Each arm of our drone is a 30 mm tube with a 1.5 mm wall, held at its root by two split clamps. This piece is the lower half of one clamp.

Take the tube's axis as datum:
- The frame plate's top face lies 20 mm below. Two M3 screws come up through it, 9 mm to each side, and reach 5.5 mm past that face.
- The upper half is drawn down by two M3 bolts, 19 mm to each side. They reach 8 mm below the axis.
- In each arm's inner clamp, a 3 x 8 mm dowel stands upright under the axis, its foot level with the plate. It enters a 3.1 mm hole in the tube and sets the arm's length and rotation.

At full thrust the tube lifts the upper half with 1,090 N in the outer clamp, and presses down with 990 N in the inner one. We need 1,600 a year.

This is a small block with one accurate half-bore. I mill it from 8 mm 6061 plate, then tap and ream it in a jig.

It is 46 mm wide, so each bolt stands in the middle of 8 mm of metal beside the tube, with 2.5 mm left on both sides of its thread. Each bolt carries 545 N, or 108 MPa over an M3's 5.03 mm². The threads are 10 mm deep, and the bolts use 7.5 mm of that.

The top face lies 0.5 mm below the axis, so the halves close on the tube before they meet.

Under the tube 5 mm of metal remains. The dowel is pressed into a 2.98 mm hole there and stands 3 mm into the bore, through the tube's wall. Outer clamps have the hole too, so one piece serves both places. The plate's screws are tapped right through. At 9 mm from the middle the block is 8 mm high, more than the 5.5 mm they need.

The model, in build123d:

```python
"""Root clamp. The lower half, screwed to the lower plate."""

from build123d import *

UP = (Align.CENTER, Align.CENTER, Align.MIN)
SIDES = (-1, 1)
M3 = 3
DOWEL_SEAT = 2.98
PLATE_GAP = 40
CLAMP_W = 46
CLAMP_T = 8
CLAMP_GAP = 0.5
CLAMP_BOLT_Y = 19
CLAMP_THREAD = 10
CLAMP_SCREW_Y = 9
ARM_D = 30


def bore(d, start, way, length):
    """A hole from a point along a direction, in the part being built."""
    with Locations(Plane(start, z_dir=way)):
        Cylinder(d / 2, length, align=UP, mode=Mode.SUBTRACT)


with BuildPart() as clamp:
    with BuildSketch(Plane.YZ):
        with Locations((0, -CLAMP_GAP)):
            Rectangle(CLAMP_W, PLATE_GAP / 2 - CLAMP_GAP, align=(Align.CENTER, Align.MAX))
        Circle(ARM_D / 2, mode=Mode.SUBTRACT)
    extrude(amount=CLAMP_T / 2, both=True)
    bore(DOWEL_SEAT, (0, 0, 0), (0, 0, -1), PLATE_GAP)
    for k in SIDES:
        bore(M3, (0, k * CLAMP_BOLT_Y, -CLAMP_GAP), (0, 0, -1), CLAMP_THREAD)
        bore(M3, (0, k * CLAMP_SCREW_Y, 0), (0, 0, -1), PLATE_GAP)

result = clamp.part
```
